A pilot's camera, 19 mm wide and 8 g, hangs between two side pieces in the nose of a quadcopter. Design the side piece; the same one is used left and right. Datum: top of the lower plate, with y along the craft and the nose toward -y.

Requirements:
- Stand between two 2 mm plates that 25 mm standoffs hold apart, without rattling.
- Engage a slot in each plate, 2.1 mm wide, with a straight length of 9.4 mm and round ends, centred on y = -56.
- Carry the camera's M2 side screw at y = -64, 11.5 mm up. The pilot sets the tilt by hand, and friction at this screw holds it.
- Stay behind the front standoff, whose rear corner is at y = -73.1.
- Nothing may stand proud of the plates' outer faces.
- 6,000 a year, for dry outdoor use with frequent crashes.

The slots fix the thickness, so the cheek is cut from 2 mm sheet. 7075-T6 is stiff enough for the screw to clamp the camera hard without the cheek bowing much. Routing gives the whole outline in one flat operation.

Against rattle, the cheek is 25.2 mm high between its shoulders. With standoffs of exactly 25 mm, the plates spring 0.1 mm at each side and pinch it, so it needs no screws of its own. Bought standoffs commonly vary by ±0.1 mm and a routed height by ±0.05 mm, which still leaves at least 0.05 mm of pinch. A cheek 25.08 mm high could be 0.07 mm loose and rattle. Tabs 9.9 mm long and 1.7 mm high drop into the slots and end just inside the plates. Small round reliefs at their roots let the shoulders seat even though a cutter leaves no sharp corner.

The camera's hole is 2.2 mm. The front edge at y = -72 clears the standoff by 1.1 mm. A 19 × 7 mm slot and a waisted rear edge save mass away from the screw.

CAD program (build123d, mm):

```python
"""Camera cheek. Lies flat: x runs along the craft, y up from the deck."""

from build123d import *

SIDES = (-1, 1)
ARM_T = 5
PLATE_T, CHEEK_T = 2, 2
STANDOFF_L = 25
ARM_Z = 5.5  # from the ground to the underside of the arms, on which the lower plate lies
MIDDLE_Z = ARM_Z + ARM_T
DECK_Z = MIDDLE_Z + PLATE_T
M2_HOLE = 2.2
CAMERA_Y = -64
CAMERA_Z = 24
TAB_Y = -56
TAB_L = 10
TAB_H = 1.8  # from the standoff's end; 1.7 from the shoulder
CHEEK_PINCH = 0.1  # each plate is sprung so far by the cheeks, and clamps them
CHEEK_FRONT, CHEEK_BACK = -72, -46


def outline(corners):
    """A face inside corners (x, y, radius)."""
    with BuildSketch() as face:
        with BuildLine():
            FilletPolyline([c[:2] for c in corners], radius=[c[2] for c in corners], close=True)
        make_face()
    flat = face.face()
    return flat if flat.normal_at().Z > 0 else -flat


low, high, middle, relief = -CHEEK_PINCH, STANDOFF_L + CHEEK_PINCH, STANDOFF_L / 2, 1
with BuildPart() as cheek:
    with BuildSketch():
        add(outline([(CHEEK_FRONT, low, 2), (CHEEK_BACK, low, 1), (CHEEK_BACK - 4, middle, 8), (CHEEK_BACK, high, 1), (CHEEK_FRONT, high, 2)]))
        with Locations((TAB_Y, middle)):
            RectangleRounded(TAB_L - 0.1, STANDOFF_L + 2 * TAB_H, 0.5)
        # the tabs' roots are relieved, so that the shoulders seat
        with Locations(*[(TAB_Y + i * (TAB_L / 2 - 0.05 + relief), y) for i in SIDES for y in (low, high)]):
            Circle(relief, mode=Mode.SUBTRACT)
        with Locations((TAB_Y, middle)):
            SlotOverall(19, 7, rotation=90, mode=Mode.SUBTRACT)
    extrude(amount=CHEEK_T)
    with Locations((CAMERA_Y, CAMERA_Z - DECK_Z)):
        Hole(M2_HOLE / 2)

result = cheek.part
```
